- Keeps rain and dust out between an outdoor electronics box and its flat lid.
- Datum: centre of the box's top, 190 x 494 mm outside.
- Long sides: flat lips, 20 mm wide, turned inward. Short sides: only the bare edge of a 2 mm wall.
- At one short end a 3 mm cover stands 2 mm off the wall, level with the rim. The seal must bridge that gap too. The cover also comes off for service.
- Lid: 190 x 504 mm, screwed to ten standoffs of 7.1 mm diameter, at ±83 mm across and every 115 mm along. They hold it exactly 2 mm above the rim.
- Opened for service, so it must stay in place and spring back.
- 20 a year; 0 to 45 °C.

The lid's height is fixed at 2 mm, so the seal's free thickness sets the squeeze. Closed-cell EPDM foam 3 mm thick is pressed by a third: enough to follow a folded rim, and light enough not to bow the lid between screws.

It is one closed frame cut from self-adhesive sheet, 186 x 502 mm outside, with a 150 x 474 mm window. One piece has no joints to leak, and the adhesive holds it to the box when the lid comes off. It must not grip the cover, which would tear the foam when it is taken off: before the frame is laid, talc is rubbed onto the adhesive along the outer 4 mm of both ends, the part beyond the wall.

The sides are 18 mm wide and lie fully on the lips. The ends are 14 mm wide, so they cover the bare wall edge and reach over the 2 mm gap onto the cover's top edge.

Ten 7.5 mm holes clear the standoffs. At least 4 mm of foam remains on each side of a hole.

The part in build123d (millimetres):

```python
"""Lid gasket."""

from build123d import *

STANDOFF_D = {3: 4.2, 4: 7.1}
BOX_W = 190
BOX_L = 494
BOX_LIP = 20
FOAM_T, SEAL_GAP = 3, 2  # lids, covers and hatches seat on standoffs, with their foam squeezed by a third
COVER_T = 3
SEAL_SCREW_X = 83
LID_L = BOX_L + 2 * (SEAL_GAP + COVER_T)
LID_SCREWS = [(s * SEAL_SCREW_X, k * 115) for s in (-1, 1) for k in range(-2, 3)]


def flat_panel(w, h, t, holes, window=None, radius=4):
    """A rectangle of sheet with round holes (x, y, diameter) and perhaps a window in the middle."""
    with BuildPart() as part:
        with BuildSketch():
            RectangleRounded(w, h, radius)
            for x, y, d in holes:
                with Locations((x, y)):
                    Circle(d / 2, mode=Mode.SUBTRACT)
            if window:
                RectangleRounded(*window, 8, mode=Mode.SUBTRACT)
        extrude(amount=t)
    return part.part


length = LID_L - 2
screws = LID_SCREWS
window = (BOX_W - 2 * BOX_LIP, BOX_L - BOX_LIP)

result = flat_panel(BOX_W - 4, length, FOAM_T, [(*p, STANDOFF_D[4] + 0.4) for p in screws], window)
```
